At the back of a servo motor, one housing must carry brake, rear bearing and resolver in line and join the frame to a connection box. From the frame's end face: the frame's bore is 90 H7; a brake 68 across, with four M4 threads on a 56 circle, has its back at 33; a 6202 bearing (35 × 11) starts at 33.5 with a 2 mm wave spring behind it; a resolver 37 across seats at 50, with three M3 screws on a 45 circle; the box's face lies at 52, with four M4 screws on a 70 circle and socket screws at (−31.5, ±13) and (±10.5, −32.5). Four M5 tie screws at (±27, ±42.5) have their heads seated at 44. A lead duct, 12.7 × 5, passes the brake at 180°, 37 from the axis. The brake's leads leave its back at 160°, 27 from the axis; its threads start at 0°, the box's M4 screws at 45°. A 3 mm dowel stands 4 out of the frame at (20.5, 43.5), and two more locate the box, on its 70 circle at 112.5° and 337.5°. The winding's end plate lies 6.5 inside the frame and bears a guard 82.8 across. The bearing takes 300 N at peak. Wash-down reaches the outside. Yearly need: 2,000.

Everything hangs on one bulkhead between brake and resolver, so I build the piece round that wall. It is gravity die cast in A356, with 1° of draft outside and 2° in the cored rooms.

Spigot, brake seat and bearing seat are turned in one holding, which keeps the bearing true to the frame. The spigot is 0.01 under its bore and carries an O-ring. The brake centres in a 68 mm recess 1.5 deep. Its back closes the bearing seat, so bearing and spring need no cover of their own.

The bulkhead is 5.5 thick behind the brake, 5 under the spot-faced brake screws. A curved window 6 wide and about 17.6 long lets the duct through with some room to turn.

Behind the wall, bosses rise to the box's face for box, resolver and socket screws, and an O-ring groove surrounds them. Notches 8 deep sink the tie screws' heads, so the box can lie flat over them.

The part in FreeCAD (millimetres):

```python
"""Rear housing.

Z = 0 is the frame's end face, and Z runs toward the box.
Names that end in _AT are stations along the whole motor, on which that face lies at 119.
"""

import math

import FreeCAD as App
import Part
from FreeCAD import Vector

STOCK = 1  # on machined faces
DRAFT, CORE_DRAFT = 1, 2
CAST_R, BOSS_FOOT_R = 1.5, 1  # inside corners
LEAD = 0.5  # lead-in chamfers
EDGE_R = 1  # the housing's front edge
CORD_GROOVE_W = 2.5
CORD_GROOVE_DEPTH = 1.55
TIE_X = 27
TIE_Y = 42.5
TIE_HOLE_D = 5.5
TIE_HOLES = [(sx * TIE_X, sy * TIE_Y) for sx, sy in ((1, 1), (-1, 1), (-1, -1), (1, -1))]
SPIGOT_L, SPIGOT_PLAY, SPIGOT_WALL = 6, 0.01, 3  # h7 in the frame's H7 bore; it centres the rear bearing in the frame
SPIGOT_GROOVE_W = 2
SPIGOT_GROOVE_DEPTH = 1.15
SPIGOT_GROOVE_OFF = 1.5
DOWEL_D = 3
DOWEL_DRILL = 2.9
DOWEL_DEPTH = 4.5
FRAME_DOWEL = (20.5, 43.5)
PIN_GRIP, DOWEL_SLIP_D = 0.02, 3.2  # a dowel is tight in one piece and free in the other
REAR_BEARING = (15, 35, 11)  # 6202, sealed
SEAT_PLAY = 0.01
WAVE_ROOM = 2
REAR_AT = 119
CORNER_WEB = 6
STATOR_D = 90
BOX_AT = 171
REAR_L = BOX_AT - REAR_AT
REAR_W, REAR_ARM, REAR_CORNER_R, REAR_WEB_R, LEDGE_L, LEDGE_DROP = 98.4, 32.4, 1.5, 3, 9, 1
NOTCH_X, NOTCH_Y, NOTCH_L, NOTCH_R = 22.5, 38, 8, 3
BULKHEAD_Z, BULKHEAD_T, BRAKE_PILOT_DEPTH = 33, 5, 1.5
REAR_HUB_D, REAR_POCKET_D, REAR_CLEAR_D, REAR_GROOVE_D = 45, 78.6, 28, 84.4
WINDOW_R, WINDOW_W, WINDOW_ARC, SPOT_D, SPOT_DEPTH = 36.8, 6, 18, 8, 0.5  # the window takes the duct within 2 degrees either way
BRAKE_LEADS = (27, 160)
BOX_SCREW_CIRCLE, BOX_SCREW_ANGLES, BOX_DOWEL_ANGLES, BOSS_D = 70, (45, 135, 225, 315), (112.5, 337.5), 10
BRAKE_D = 68
BRAKE_CIRCLE = 56
BRAKE_ANGLES = (0, 90, 180, 270)
REAR_BEARING_AT = REAR_AT + BULKHEAD_Z + 0.5
WAVE_AT = REAR_BEARING_AT + REAR_BEARING[2]
RESOLVER_D = 37
RESOLVER_SEAT = 2
RESOLVER_AT = BOX_AT - RESOLVER_SEAT
CLEAT_CIRCLE, CLEAT_ANGLES, CLEAT_BOSS_D = 45, (15, 135, 255), 8
POWER_SOCKET, SIGNAL_SOCKET = (31.5, 180, 18, 26), (32.5, 270, 13, 21)
SOCKET_EAR_D = 6
TAPPED = {2.5: (0.45, 6, 7.4), 3: (0.5, 7.5, 9.5), 4: (0.7, 9.5, 12), 5: (0.8, 11, 14)}
M4_CLEAR_D = 4.5
ORIGIN, X_DIR, Z_DIR = Vector(0, 0, 0), Vector(1, 0, 0), Vector(0, 0, 1)


def polar(radius, angle):
    return Vector(radius * math.cos(math.radians(angle)), radius * math.sin(math.radians(angle)), 0)


def lean(height, angle=DRAFT):
    return height * math.tan(math.radians(angle))


def outline(corners):
    """A closed wire in XY through corners (u, v), or (u, v, radius) where they are rounded."""
    points = [Vector(c[0], c[1], 0) for c in corners]
    bends = []
    for i, corner in enumerate(corners):
        here = points[i]
        if len(corner) == 3:
            radius = corner[2]
            back = (points[i - 1] - here).normalize()
            on = (points[(i + 1) % len(points)] - here).normalize()
            half = back.getAngle(on) / 2
            reach = radius / math.tan(half)
            middle = here + (back + on).normalize() * (radius / math.sin(half) - radius)
            bends.append((here + back * reach, middle, here + on * reach))
        else:
            bends.append((here,))
    edges = []
    for i, bend in enumerate(bends):
        edges.append(Part.LineSegment(bends[i - 1][-1], bend[0]).toShape())
        if len(bend) == 3:
            edges.append(Part.Arc(*bend).toShape())
    return Part.Wire(edges)


def round_piece(corners):
    """A round piece about Z, from corners (radius, z) of its half section."""
    half_section = Part.Face(outline(corners)).rotated(ORIGIN, X_DIR, 90)
    return half_section.revolve(ORIGIN, Z_DIR, 360)


def cross(width, top_arm, side_arm, edge_r, web_r, z=0.0):
    """The square with recessed corners that frame and rear housing share."""
    h = width / 2
    quarter = [(h, side_arm, edge_r), (top_arm + CORNER_WEB, side_arm, web_r), (top_arm, side_arm + CORNER_WEB, web_r), (top_arm, h, edge_r)]
    upper = quarter + [(-x, y, r) for x, y, r in reversed(quarter)]
    return outline(upper + [(-x, -y, r) for x, y, r in upper]).translated(Vector(0, 0, z))


def drill_point(d):
    return d / 2 / math.tan(math.radians(70))


def blind_hole(d, depth, drill_d, drill_depth):
    """What a tapped or reamed blind hole takes away below z = 0, with its drill's point."""
    point = drill_point(drill_d)
    return round_piece([(0, 0), (d / 2, 0), (d / 2, -depth), (drill_d / 2, -depth), (drill_d / 2, -drill_depth), (0, -drill_depth - point)])


def tapped_hole(d):
    pitch, depth, drilled = TAPPED[d]
    return blind_hole(d, depth, d - pitch, drilled)


def dowel_hole(unreamed=0.05):
    return blind_hole(DOWEL_D - PIN_GRIP, DOWEL_DEPTH, DOWEL_DRILL, DOWEL_DEPTH + unreamed)


def slip_hole():
    return blind_hole(DOWEL_SLIP_D, DOWEL_DEPTH, DOWEL_SLIP_D - 0.1, DOWEL_DEPTH + 0.05)


def inside_corners(part, above):
    """The sharp hollow edges of a cast or moulded piece above that height."""
    found = []
    for edge in part.Edges:
        middle = edge.valueAt((edge.FirstParameter + edge.LastParameter) / 2)
        if middle.z <= above:
            continue
        faces = part.ancestorsOfType(edge, Part.Face)
        if len(faces) == 2:
            a, b = (face.normalAt(*face.Surface.parameter(middle)) for face in faces)
            if a.dot(b) < 0.9 and part.isInside(middle + (a - b).normalize() * 0.05, 1e-6, False):
                found.append(edge)
    return found


def socket_screws(socket):
    radius, angle, _, pitch = socket
    turn = App.Rotation(Z_DIR, angle)
    return [turn.multVec(Vector(radius, side * pitch / 2, 0)) for side in (1, -1)]


BRAKE_SCREWS = [polar(BRAKE_CIRCLE / 2, a) for a in BRAKE_ANGLES]
CLEAT_SCREWS = [polar(CLEAT_CIRCLE / 2, a) for a in CLEAT_ANGLES]
BOX_SCREWS = [polar(BOX_SCREW_CIRCLE / 2, a) for a in BOX_SCREW_ANGLES]
BOX_DOWELS = [polar(BOX_SCREW_CIRCLE / 2, a) for a in BOX_DOWEL_ANGLES]
SOCKET_SCREWS = socket_screws(POWER_SOCKET) + socket_screws(SIGNAL_SOCKET)


def drafted_boss(foot_r, height, reach):
    """A boss on z = 0 that is drawn out along x by reach."""
    top_r = foot_r - lean(height, CORE_DRAFT)
    if not reach:
        return Part.makeCone(foot_r, top_r, height).rotated(ORIGIN, Z_DIR, 180)
    half = Part.makeCone(foot_r, top_r, height, ORIGIN, Z_DIR, 180)
    inner = half.rotated(ORIGIN, Z_DIR, 90)
    outer = half.rotated(ORIGIN, Z_DIR, -90).translated(Vector(reach, 0, 0))
    section = Part.makePolygon([Vector(0, -foot_r, 0), Vector(0, foot_r, 0), Vector(0, top_r, height), Vector(0, -top_r, height), Vector(0, -foot_r, 0)])
    middle = Part.Face(section).extrude(Vector(reach, 0, 0))
    return inner.multiFuse([middle, outer]).removeSplitter()


def rear_housing_casting():
    front, back = -SPIGOT_L - STOCK, REAR_L + STOCK
    brake_floor, pocket_floor, spigot_r = BULKHEAD_Z - BRAKE_PILOT_DEPTH, BULKHEAD_Z + BULKHEAD_T + SPOT_DEPTH, STATOR_D / 2
    room_r, pocket_lean, seat_end = spigot_r - SPIGOT_WALL, lean(back - pocket_floor, CORE_DRAFT), WAVE_AT + WAVE_ROOM - REAR_AT - STOCK
    casting = Part.makeLoft([cross(REAR_W - 2 * lean(z), REAR_ARM - lean(z), REAR_ARM - lean(z) - drop, REAR_CORNER_R - lean(z) / 2, REAR_WEB_R + lean(z), z)
                             for z, drop in ((-STOCK, 0), (REAR_L - LEDGE_L, 0), (back, LEDGE_DROP))], True, True)
    foot_r = spigot_r + STOCK + 0.3
    casting = casting.fuse(round_piece([(0, front), (spigot_r + STOCK, front), (foot_r, -STOCK), (0, -STOCK)])).removeSplitter()
    casting = casting.makeFillet(CAST_R, [e for e in casting.Edges if isinstance(e.Curve, Part.Circle) and abs(e.Curve.Radius - foot_r) < 0.01])
    # brake room and cored bearing seat
    casting = casting.cut(round_piece([
        (0, front), (room_r, front), (room_r - lean(brake_floor - front, CORE_DRAFT), brake_floor, 2), (REAR_BEARING[1] / 2 - STOCK, brake_floor),
        (REAR_BEARING[1] / 2 - STOCK - 0.5, seat_end, CAST_R), (REAR_CLEAR_D / 2 - STOCK - 0.3, seat_end), (REAR_CLEAR_D / 2 - STOCK, back), (0, back)]))
    # pocket behind the bulkhead, and the bosses in it
    casting = casting.cut(round_piece([
        (REAR_HUB_D / 2, back), (REAR_HUB_D / 2 + pocket_lean, pocket_floor, 1.2), (REAR_POCKET_D / 2 - pocket_lean, pocket_floor, 2), (REAR_POCKET_D / 2, back)]))
    bosses = []
    for places, d, reach in ((BOX_SCREWS + BOX_DOWELS, BOSS_D, 3), (SOCKET_SCREWS, SOCKET_EAR_D + 1, 6), (CLEAT_SCREWS, CLEAT_BOSS_D, 0)):
        boss = drafted_boss(d / 2 + pocket_lean, back - pocket_floor + 1, reach)
        for place in places:
            outward = math.degrees(math.atan2(place.y, place.x))
            bosses.append(boss.rotated(ORIGIN, Z_DIR, outward).translated(place + Vector(0, 0, pocket_floor - 1)))
    casting = casting.multiFuse(bosses).removeSplitter().Solids[0]
    hub = Part.Vertex(0, 0, pocket_floor)
    return casting.makeFillet(BOSS_FOOT_R, [e for e in inside_corners(casting, BULKHEAD_Z) if e.distToShape(hub)[0] > REAR_HUB_D / 2])


def lead_window():
    start, end = POWER_SOCKET[1] - WINDOW_ARC / 2, POWER_SOCKET[1] + WINDOW_ARC / 2
    inner_r, outer_r = WINDOW_R - WINDOW_W / 2, WINDOW_R + WINDOW_W / 2
    return Part.Face(Part.Wire([
        Part.Arc(polar(outer_r, start), polar(outer_r, POWER_SOCKET[1]), polar(outer_r, end)).toShape(),
        Part.Arc(polar(outer_r, end), polar(WINDOW_R, end) + polar(WINDOW_W / 2, end + 90), polar(inner_r, end)).toShape(),
        Part.Arc(polar(inner_r, end), polar(inner_r, POWER_SOCKET[1]), polar(inner_r, start)).toShape(),
        Part.Arc(polar(inner_r, start), polar(WINDOW_R, start) + polar(WINDOW_W / 2, start - 90), polar(outer_r, start)).toShape()]))


far, spigot_r, groove_r = REAR_W, (STATOR_D - SPIGOT_PLAY) / 2, STATOR_D / 2 - SPIGOT_GROOVE_DEPTH
groove, seat_r, seat_end = -SPIGOT_GROOVE_OFF, (REAR_BEARING[1] + SEAT_PLAY) / 2, WAVE_AT + WAVE_ROOM - REAR_AT
resolver_r, resolver_z, brake_r, brake_floor = RESOLVER_D / 2, RESOLVER_AT - REAR_AT, BRAKE_D / 2, BULKHEAD_Z - BRAKE_PILOT_DEPTH
top = Vector(0, 0, REAR_L)

# turned faces, spigot, and the seats of brake, bearing and resolver
housing = rear_housing_casting().common(round_piece([
    (brake_r + LEAD, -SPIGOT_L), (spigot_r - LEAD, -SPIGOT_L), (spigot_r, LEAD - SPIGOT_L), (spigot_r, groove - SPIGOT_GROOVE_W), (groove_r, groove - SPIGOT_GROOVE_W), (groove_r, groove),
    (spigot_r, groove), (spigot_r, 0), (far, 0), (far, REAR_L), (resolver_r + LEAD, REAR_L), (resolver_r, REAR_L - LEAD), (resolver_r, resolver_z), (REAR_CLEAR_D / 2, resolver_z),
    (REAR_CLEAR_D / 2, seat_end), (seat_r, seat_end), (seat_r, BULKHEAD_Z + LEAD), (seat_r + LEAD, BULKHEAD_Z),
    (brake_r, BULKHEAD_Z), (brake_r, brake_floor + LEAD), (brake_r + LEAD, brake_floor)]))
end_face = [f for f in housing.Faces if isinstance(f.Surface, Part.Plane) and abs(f.CenterOfMass.z) < 0.1][0]
housing = housing.makeFillet(EDGE_R, end_face.OuterWire.Edges)

notch = Part.Face(outline([(-10, -10, NOTCH_R), (10, -10, NOTCH_R), (10, 10, NOTCH_R), (-10, 10, NOTCH_R)])).extrude(Vector(0, 0, -NOTCH_L))  # round inside corners
housing = housing.cut([notch.translated(Vector(sx * (NOTCH_X + 10), sy * (NOTCH_Y + 10), REAR_L)) for sx in (-1, 1) for sy in (-1, 1)])

groove_floor = Vector(0, 0, REAR_L - CORD_GROOVE_DEPTH)
cord_groove = Part.makeCylinder((REAR_GROOVE_D + CORD_GROOVE_W) / 2, CORD_GROOVE_DEPTH, groove_floor).cut(
    Part.makeCylinder((REAR_GROOVE_D - CORD_GROOVE_W) / 2, CORD_GROOVE_DEPTH, groove_floor))
housing = housing.cut(cord_groove)

housing = housing.cut(lead_window().translated(top).extrude(Vector(0, 0, brake_floor - 2 - REAR_L)))

housing = housing.cut([Part.makeCylinder(TIE_HOLE_D / 2, REAR_L + 2, Vector(x, y, -1)) for x, y in TIE_HOLES])
housing = housing.cut([Part.makeCylinder(SPOT_D / 2, REAR_L - BULKHEAD_Z - BULKHEAD_T, p + Vector(0, 0, BULKHEAD_Z + BULKHEAD_T)) for p in BRAKE_SCREWS])
housing = housing.cut([Part.makeCylinder(M4_CLEAR_D / 2, REAR_L - BULKHEAD_Z + 1, p + Vector(0, 0, BULKHEAD_Z - 1)) for p in [polar(*BRAKE_LEADS)] + BRAKE_SCREWS])

for places, hole in ((BOX_SCREWS, tapped_hole(4)), (CLEAT_SCREWS + SOCKET_SCREWS, tapped_hole(3)), (BOX_DOWELS, dowel_hole(1))):
    housing = housing.cut([hole.translated(p + top) for p in places])
housing = housing.cut(slip_hole().rotated(ORIGIN, X_DIR, 180).translated(Vector(*FRAME_DOWEL, 0)))

result = housing
Part.show(result)
```
